A buoy's mooring bail swings with the waves and the rope, at most 90° each way, under sea water and without grease, on two fixed stainless pins of 20 mm. Each pin passes through a galvanised steel eye, 25 mm thick with a 25 mm bore and 44 mm across, centred between two faces 32 mm apart, and two of the parts wanted here, one from each side, must carry the eye on the pin and keep steel and stainless from touching. A snatch can put 3 kN on one eye, the eye's thickness varies with rolling and zinc, and 96 parts are needed a year.

Wet running without grease, and insulation between two metals, both point to a plastic bearing. Acetal takes up little water and turns cleanly, so each bush is turned, bored and parted off from bar in one chucking.

The body is 25.1 mm outside for a light press in the 25 mm bore, and 12 mm long, so two bushes leave 1 mm between them and never meet before their flanges seat. The 20.4 mm bore keeps running play after the press closes it a little.

A 36 mm flange, 2.5 mm thick, stands between the eye and each side face. Eye and two flanges make 30 mm in a 32 mm space, which leaves 1 mm a side for plate tolerance and zinc. Only the 12 mm bodies have the eye behind them, so under 3 kN the pair sees 3000 / (2 x 12 x 20) = 6.25 MPa, low for acetal. A 0.5 mm chamfer starts the press.

The model, in build123d:

```python
"""Bail bush."""

from build123d import *

ON_FLOOR = (Align.CENTER, Align.CENTER, Align.MIN)
HANGING = (Align.CENTER, Align.CENTER, Align.MAX)
CHAMFER = 0.5
BAIL_EYE_BORE = 25
JOURNAL_D = 20
BAIL_BUSH = (BAIL_EYE_BORE + 0.1, JOURNAL_D + 0.4, 12, 36, 2.5)


def flanged_bush(d, bore, length, flange_d, flange_t):
    with BuildPart() as bush:
        Cylinder(flange_d / 2, flange_t, align=HANGING)
        Cylinder(d / 2, length, align=ON_FLOOR)
        chamfer(bush.edges().group_by(Axis.Z)[-1], CHAMFER)
        Hole(bore / 2)
    return bush.part


result = flanged_bush(*BAIL_BUSH)
```
